A crank rocks the tail of an exhibit fish through one link, and this is the link. It runs in the open under the fish's spine, in fresh water, with no grease.

Its two pins are stainless, 4.0 mm in diameter, parallel and 117 mm apart. Each leaves 6.4 mm of length for the link, between a 6 mm collar and a washer with a clip. Keep the link within 15 mm of width; nothing else comes near it.

The crank turns at 2 Hz and loads the link with up to 14 N, push and pull in turn. If somebody pushes the tail sideways while it stands still, the link may have to carry 145 N in compression, and it must not buckle. Number needed: six a year.

Buckling decides the section. A 6 x 6 mm bar of acetal has I = 108 mm⁴, so over 117 mm it holds π² × 2900 × 108/117² = 226 N. That is half as much again as the 145 N of a push. A 5 x 5 bar would buckle at about 109 N.

Acetal runs on stainless with water as its only lubricant, so the eyes need no bushes. At 145 N the eye carries 145/(4 × 6) = 6 MPa, and in normal running 0.6. The 4.1 mm bores leave 0.1 of play.

The eyes are 10 mm across, with almost 3 mm of wall round each pin. They blend into the bar with 6 mm radii, which avoids a notch where the load reverses and suits a round cutter.

The link is one flat outline, so it is routed from 6 mm sheet. The pins leave 0.4 over that, but extruded acetal sheet is sold oversize, commonly by 0.2 to 0.7, and at 6.7 the clips would not go on. Sheet that measures over 6.3 is therefore faced down to 6 mm first. Both eyes are then drilled and reamed in one jig, because their distance sets the timing of the strokes.

The part in CadQuery (millimetres):

```python
"""Connecting rod."""

import cadquery as cq

ROD_L = 117
ROD_T = 6
ROD_W = 6
ROD_EYE = 10
ROD_HOLE = 4.1

eyes = (
    cq.Workplane("XY")
    .pushPoints([(0, 0), (ROD_L, 0)])
    .circle(ROD_EYE / 2)
    .extrude(ROD_T)
)

result = (
    cq.Workplane("XY")
    .box(ROD_L, ROD_W, ROD_T, centered=(False, True, False))
    .union(eyes)
    .edges("|Z")
    .edges(cq.selectors.BoxSelector((0, -ROD_W, 0), (ROD_L, ROD_W, ROD_T)))
    .fillet(ROD_W)
    .faces(">Z")
    .workplane(origin=(0, 0, 0))
    .pushPoints([(0, 0), (ROD_L, 0)])
    .hole(ROD_HOLE)
)
```
